In the output end of a robot's joint drive, this piece sits between the gear cup and the output hub, and must also clamp a crossed roller bearing's inner ring (bore 40 mm, face out to 48 mm, width varying slightly) against the hub's shoulder. Measured from the ring's gear-side face, the cup's 40 mm boss ends 3.2 mm toward the gear, with a flexing diaphragm 0.4 mm behind its face, and the hub's flat land lies 2.53 mm inside the ring; eight M6 screws on a 30 mm circle pass through everything, and the hub's 19.97 mm spigot reaches 2.8 mm into the cup's boss to centre it. The joint passes 217 N m at peak in grease, and 24 pieces are needed a year.

The piece has to pass torque by friction and pinch a bearing ring with the same screws. At 217 N m on a 15 mm radius and friction of 0.15, each screw must clamp with 12 kN. That friction needs clean faces: with grease between them it drops to about 0.1, and the 18 kN then needed is more than an M6 screw can give. So cup, washer and hub are degreased where they meet before they are joined, and the screws are of class 12.9, drawn to 15 N m for about 15 kN; class 8.8 would stop at 10 kN. I turn it from quenched and tempered 42CrMo4, because an aluminium lip would be only a third as stiff.

The lip is 45 mm across and 2.5 mm thick. Its 39.9 mm spigot enters the ring by 2.5 mm and stops 0.03 mm short of the hub, so the screws load the ring first and then land solid. The spigot is faced to suit each ring's width. Toward the cup, a 40 mm face raised by 0.7 mm keeps the lip 1.1 mm off the diaphragm. The 6.6 mm screw holes leave 1.65 mm of wall on both sides.

CAD program (CadQuery, mm):

```python
"""Hub washer. Its lip clamps the output bearing's inner ring: its spigot is faced to suit the ring's width, and lands on the hub when the screws have closed a gap of 0.03. Toward the cup it is as wide as the cup's boss. z runs from the seat of the drive's flange toward the hub; the ring's gear-side face lies at z = 66."""

import math
import cadquery as cq

CLEAR = {2.5: 2.9, 3: 3.4, 4: 4.5, 5: 5.5, 6: 6.6, 8: 9}
REAR = -6  # rear face of every motor housing
ROTOR_BEARING = (15, 24, 5)  # 6802
WASHER_SPIGOT = 2.5

stack = 18
winding = 5  # end winding, each side
spline_w = 10
cup = 21.8
boss_d = 40
boss_bore = 20
boss_pcd = 30
boss_screws = 8
boss_m = 6  # flexspline screws, as the reducer's maker asks
bearing = (40, 65, 10)  # crossed roller
shoulders = (44, 60)  # for its inner and outer ring

stack_z = REAR + 2 + winding
stack_end = stack_z + stack
floor = stack_end + winding + 1
spline_z = floor + ROTOR_BEARING[2] + 1
spline_end = spline_z + spline_w
boss_z = spline_end + cup
bearing_z = math.ceil(boss_z) + 3

hole, lip, spigot = boss_bore + 0.1, shoulders[0] + 1, bearing[0] - 0.1

washer = (
    cq.Workplane("XY", origin=(0, 0, boss_z))
    .circle(boss_d / 2).extrude(0.7)
    .faces(">Z").workplane()
    .circle(lip / 2).extrude(bearing_z - boss_z - 0.7)
    .faces(">Z").workplane()
    .circle(spigot / 2).extrude(WASHER_SPIGOT)
    .faces(">Z").edges().chamfer(0.3)
    .faces(">Z").workplane()
    .hole(hole)
    .faces(">Z").workplane()
    .polarArray(boss_pcd / 2, 0, 360, boss_screws)
    .hole(CLEAR[boss_m])
)

result = washer
```
